- Turns the steering gear of one robot wheel from a gearmotor.
- Ring gear: module 3, 74 teeth, 20°, 19 wide; centres 138 apart.
- Shaft: 14 diameter, 20.5 long from a 20 mm shoulder (datum), with a 5 × 5 × 16 key and an M5 thread in its end for a screw and a 22 mm washer.
- The ring gear's teeth lie from 1 to 20 above the shoulder.
- Torque: 23 N m rated at the shaft, 49 N m peak, both ways.
- Flank play of the pair: about 0.15.
- Room: a round pocket 68 across. Greased, closed by a lip seal.
- Quantity: 800 a year.

At module 3, centres of 138 leave 18 teeth for the pinion, just enough to avoid undercut at 20°. The tip circle is 60, so it turns freely in the 68 pocket.

At 49 N m the teeth carry 49 / 0.027 = 1.8 kN. Over 19 mm of face that is about 100 MPa at the root, well within C45 without hardening. The blank is turned, the teeth are hobbed and the keyway is broached straight through.

The key is the tighter spot: about 320 MPa on its flank at peak torque, close to C45's yield, and 150 at rated torque. The wall over the keyway is 14 mm, so the hub itself is no concern.

The pinion is 21 wide, 1 mm more than the ring gear on each side, so small height errors don't shorten the mesh. It also stands 0.5 proud of the shaft's end, so the washer clamps the pinion and not the shaft. Each tooth is thinned slightly for its half of the play.

The model, in FreeCAD:

```python
"""Pinion. The shaft's shoulder lies at z = 229, and the shaft points up from it."""

import math
import FreeCAD as App
import Part
from FreeCAD import Vector

MODULE = 3
PINION_TEETH = 18
BACKLASH = 0.15
GEAR_Z, GEAR_W = 230, 19
STEER_SHAFT = 14
STEER_KEY = 5


def gear_teeth(teeth, z, width):
    """Involute teeth of 20 degrees, one on +x."""
    pitch = MODULE * teeth / 2
    base, root, tip = pitch * math.cos(math.radians(20)), pitch - 1.25 * MODULE, pitch + MODULE
    involute = lambda r: math.tan(a := math.acos(min(base / r, 1))) - a
    half = lambda r: (math.pi * MODULE - BACKLASH) / (4 * pitch) + involute(pitch) - involute(r)
    polar = lambda r, a: Vector(r * math.cos(a), r * math.sin(a), z)

    def spline(points):
        curve = Part.BSplineCurve()
        curve.interpolate(points)
        return curve.toShape()

    outline = []
    for k in range(teeth):
        a, turn = k * 2 * math.pi / teeth, 2 * math.pi / teeth
        flank = [root + (tip - root) * s for s in (0, 0.25, 0.5, 0.75, 1)]
        outline += [
            spline([polar(r, a - half(r)) for r in flank]),
            Part.LineSegment(polar(tip, a - half(tip)), polar(tip, a + half(tip))).toShape(),
            spline([polar(r, a + half(r)) for r in flank[::-1]]),
            Part.Arc(polar(root, a + half(root)), polar(root, a + turn / 2), polar(root, a + turn - half(root))).toShape(),
        ]
    return Part.Face(Part.Wire(outline)).extrude(Vector(0, 0, width))


pinion = gear_teeth(PINION_TEETH, GEAR_Z - 1, GEAR_W + 2)
bore = Part.makeCylinder(STEER_SHAFT / 2, GEAR_W + 2, Vector(0, 0, GEAR_Z - 1))
keyway = Part.makeBox(STEER_SHAFT / 2 + 2.3, STEER_KEY, GEAR_W + 2, Vector(0, -STEER_KEY / 2, GEAR_Z - 1))
pinion = pinion.cut(bore).cut(keyway)

result = pinion
Part.show(result)
```
